This half of a pair of saltwater fishing pliers carries the upper jaw and lower handle, and the other pieces mount on it; 60,000 a year. In mm behind the pivot axis, then off the jaw line toward its own handle, it holds an M5 screw with a 5.9 shoulder (0, 0), a 3 mm stop pin (6.4, -1.2), a latch rivet 3.1 across with flats 2.3 apart, turning from 47° to 26° off the jaw line, its flats running back toward the other handle (13.3, 5.6), a 0.8 spring wire (43.2, 5.7), a 2.5 lanyard cord (99.6, 9.7) and a soft moulded handle. The mating half lies flat against it, with its tip 45 ahead, teeth from 43 to 36.6, sleeve seats of 1 and 1.5 at 34.5 and 32.8, and a crossing blade from 16.7 to 7.6; together they must open 2.5 mm split rings, under a squeeze 70 back of 200 N at the tips or 300 N nearer in.

Edge, jaw and handle core in one piece call for hardened stainless 420. At this volume it is stamped from 3 mm strip, broached along the jaw, hardened, and ground to 2.9 mm on the inner face.

The two halves lie in layers, so the nose is joggled by 1.4 mm to meet its partner in one plane. The blade stays in its own layer and reaches 1.2 mm past the jaw line, with a 66° edge. The inner face leans 0.15° toward the partner ahead of the pivot, which makes the edges touch.

The nose ends in a tooth 1.7 mm high that passes 0.15 mm in front of the other tip and parts a ring's turns. It is thinned to 1.5 mm or less there.

The rivet's hole is two flat-sided openings merged at an angle, so its own walls end the latch's swing when parked and about 3° past shut. With the jaws shut, the latch meets the front half first. Four 3.6 mm holes let the handle's material key through the tang, and the lanyard gets a 3.2 mm eye in the steel.

CAD program (FreeCAD, mm):

```python
"""Rear half, drawn upside down: handle toward +y, jaw toward -y; pivot at the origin, inner face on z = 0."""

import FreeCAD as App
import Part
from FreeCAD import Vector
from math import asin, cos, degrees, radians, sin, tan

STRIP, GRIND = 3, 0.1  # strip, and what is ground off its inner face
PLATE = STRIP - GRIND
JOGGLE = PLATE - STRIP / 2  # brings both noses into one plane
JOGGLE_X, GROUND_X = -20, -19.2
JOGGLE_ANGLE, JOGGLE_R = 12, 5
TIP_X, TOOTH_H, TOOTH_GAP = -45, 1.7, 0.15
TIP_R = 0.15  # kept small, so that a ring's inner turn lies on the flat beside the tooth
TIP_T, TIP_TAPER = 1.5, 10  # the tips are thinned from both sides, to enter small rings
BLADE_TIP, BLADE_ROOT, BLADE_LAP, EDGE_ANGLE = -16.7, -7.6, 1.2, 66
BEVEL_W = PLATE / tan(radians(EDGE_ANGLE))
SET_ANGLE = 0.15  # ahead of the pivot each inner face leans toward the other, so that the bare edges rub as they cross
JAW_RELIEF = 0.15  # the jaw face falls away behind the serrations, so that these and the tips meet first
CORNER_R = 0.6  # inside corner of the jaw, at the blade
SEATS = [(-34.5, 1), (-32.8, 1.5)]  # crimp seats: x, diameter
SERRATION_X, SERRATION_PITCH, SERRATIONS = -43, 0.8, 8
SERRATION_END = SERRATION_X + SERRATIONS * SERRATION_PITCH
SERRATION_H, SERRATION_R = 0.2, 0.3
THREAD = 5
SHANK_Y, SHANK_END = 4, 45.3
KEY_HOLES, KEY_D = [(25, 9), (39, 10.5), (56, 17.3), (94, 14.6)], 3.6  # punched; the grip keys through them
LANYARD, LANYARD_D = (99.6, 9.7), 3.2


def polar(length, angle):
    return Vector(length * cos(radians(angle)), length * sin(radians(angle)), 0)


OPENING, STOP_R = 22, 6.5
PIN_D = 3
PIN_AT = polar(STOP_R, OPENING / 2)
RIVET_X, RIVET_Y, LATCH_ANGLE, LATCH_SWING = 13.3, 5.6, 47, 21
RIVET_HOLE, RIVET_HOLE_AF = 3.2, 2.4
RIVET_D, RIVET_AF = RIVET_HOLE - 0.1, RIVET_HOLE_AF - 0.1
FLAT_PLAY = degrees(asin(RIVET_HOLE_AF / RIVET_HOLE) - asin(RIVET_AF / RIVET_D)) if False else degrees(
    asin(RIVET_HOLE_AF / RIVET_D) - asin(RIVET_AF / RIVET_D)
)
FLAT_ANGLES = (-LATCH_ANGLE, LATCH_SWING - FLAT_PLAY - LATCH_ANGLE)  # walls of the rear half's hole: shut, and parked
COIL_R = 2.35
COIL_X = 28.5
LEG_ANGLE, LEG_R, LEG_BOW, HOOK_HOLE = 23, 45, 19, 1.2
HOOK_R = 1.2
LEG_ROOT = Vector(COIL_X, 0, 0) + polar(COIL_R, 90 + LEG_ANGLE)
LEG_END = LEG_ROOT + polar(2 * LEG_R * sin(radians(LEG_BOW / 2)), LEG_ANGLE - LEG_BOW / 2)
HOOK_AT = LEG_END + polar(HOOK_R, LEG_ANGLE - LEG_BOW)


def serrations(side):
    """Corners of a jaw's teeth; those of the other side mesh with them."""
    peaks = [(SERRATION_X + (k + 0.5) * SERRATION_PITCH / 2, side * (-1) ** k * SERRATION_H / 2, SERRATION_R) for k in range(2 * SERRATIONS)]
    return [(SERRATION_X, 0, SERRATION_R / 2), *peaks, (SERRATION_END, 0, SERRATION_R / 2)]


BLADE = [(BLADE_TIP, -JAW_RELIEF, CORNER_R), (BLADE_TIP, BLADE_LAP, 0)]  # the front half's blade is the same
HEEL = [(BLADE_ROOT, BLADE_LAP, 1.5), (0.6, 11.2, 8.5), (33, 14.7, 12)]
TANG_OUTER = [(43, 20.5, 15), (58, 22.6, 60), (88, 18.6, 30), (96.5, 20, 2.5)]
TANG_INNER = [(104, 8.5, 2.5), (100, 5.5, 2.5), (91, 10.8, 20), (70, 12.5, 100), (SHANK_END, 12.5, 2.5)]
SHANK = [(SHANK_END, SHANK_Y, 2)]
THROAT = [(18, SHANK_Y, 1.5)]
BACK = [(2.6, -8.4, 18), (-5.3, -9.7, 10)]
RING_TOOTH = [(-47.1, -1.6, 0.4), (-46.4, 0.4, 4), (TIP_X - TOOTH_GAP, TOOTH_H, 0), (TIP_X - TOOTH_GAP, 0, TIP_R + TOOTH_GAP)]


def outline(corners):
    """A closed outline with rounded corners, each given as x, y, radius."""
    points = [Vector(x, y, 0) for x, y, _ in corners]
    bends = []
    for i, (_, _, r) in enumerate(corners):
        corner = points[i]
        before = (points[i - 1] - corner).normalize()
        after = (points[(i + 1) % len(points)] - corner).normalize()
        half_angle = before.getAngle(after) / 2
        start = corner + before * (r / tan(half_angle))
        middle = corner + (before + after).normalize() * (r / sin(half_angle) - r)
        end = corner + after * (r / tan(half_angle))
        bends.append((r, start, middle, end))
    edges = []
    for i, (r, start, middle, end) in enumerate(bends):
        if r:
            edges.append(Part.Arc(start, middle, end).toShape())
        edges.append(Part.LineSegment(end, bends[(i + 1) % len(bends)][1]).toShape())
    return Part.Face(Part.Wire(edges))


def across(section):
    """A section drawn in x and z, extruded by 30 to either side."""
    upright = section.rotated(Vector(0, 0, 0), Vector(1, 0, 0), 90)
    return upright.translated(Vector(0, 30, 0)).extrude(Vector(0, -60, 0))


def bent_strip():
    """The section of the joggled strip."""
    nose_x = JOGGLE_X - JOGGLE / tan(radians(JOGGLE_ANGLE))
    t = STRIP / 2
    shift = t * tan(radians(JOGGLE_ANGLE / 2))
    return outline(
        [
            (-60, -t, 0),
            (nose_x + shift, -t, JOGGLE_R + STRIP),
            (JOGGLE_X + shift, JOGGLE - t, JOGGLE_R),
            (120, JOGGLE - t, 0),
            (120, JOGGLE + t, 0),
            (JOGGLE_X - shift, JOGGLE + t, JOGGLE_R + STRIP),
            (nose_x - shift, t, JOGGLE_R),
            (-60, t, 0),
        ]
    )


def hole(x, y, d):
    return Part.makeCylinder(d / 2, 2 * STRIP, Vector(x, y, -STRIP))


def rivet_hole(*angles):
    """A hole with two flats; a second angle opens it, so that the rivet turns that far in it."""
    bars = []
    for angle in angles:
        bar = Part.makeBox(2 * RIVET_HOLE, RIVET_HOLE_AF, STRIP, Vector(-RIVET_HOLE, -RIVET_HOLE_AF / 2, 0))
        bars.append(bar.rotated(Vector(0, 0, 0), Vector(0, 0, 1), angle))
    flats = bars[0].multiFuse(bars[1:]).removeSplitter()
    # the cylinder's seam is turned to a flat, where it is cut away
    bore = Part.makeCylinder(RIVET_HOLE / 2, STRIP).rotated(Vector(0, 0, 0), Vector(0, 0, 1), angles[0] + 90)
    return flats.common(bore)


# joggled strip, ground on its inner face with the blade's set
ground = across(
    outline(
        [
            (GROUND_X, -STRIP, 0),
            (130, -STRIP, 0),
            (130, 0, 0),
            (0, 0, 0),
            (GROUND_X, GROUND_X * tan(radians(SET_ANGLE)), 0),
        ]
    )
)
strip = across(bent_strip()).cut(ground)

# thinned tip
taper = tan(radians(TIP_TAPER))
wedge_x = TIP_X - TIP_T / 2 / taper
wedge_h = (130 - wedge_x) * taper
wedge = across(outline([(wedge_x, 0, 0), (130, -wedge_h, 0), (130, wedge_h, 0)]))

profile = outline(BLADE + HEEL + TANG_OUTER + TANG_INNER + SHANK + THROAT + BACK + RING_TOOTH + serrations(-1))
part = profile.translated(Vector(0, 0, -STRIP)).extrude(Vector(0, 0, 2 * STRIP))
part = part.common(strip).common(wedge)

for x, y in KEY_HOLES:
    part = part.cut(hole(x, y, KEY_D))
part = part.cut(hole(*LANYARD, LANYARD_D))
part = part.cut(hole(HOOK_AT.x, HOOK_AT.y, HOOK_HOLE))
for x, d in SEATS:
    part = part.cut(hole(x, 0, d))

# bevel, with a round run-out
bevel_at = Vector(BLADE_ROOT - BEVEL_W, BLADE_LAP, 0)
bevel = Part.Face(
    Part.makePolygon([bevel_at, bevel_at + Vector(0, 0, PLATE), bevel_at + Vector(0, -BEVEL_W, PLATE), bevel_at])
)
part = part.cut(bevel.extrude(Vector(BLADE_TIP - BLADE_ROOT, 0, 0)))
part = part.cut(bevel.revolve(bevel_at, Vector(0, 0, 1), 180))

part = part.cut(hole(0, 0, THREAD))
part = part.cut(hole(PIN_AT.x, -PIN_AT.y, PIN_D))
part = part.cut(rivet_hole(*FLAT_ANGLES).translated(Vector(RIVET_X, RIVET_Y, 0)))

result = part.removeSplitter()
Part.show(result)
```
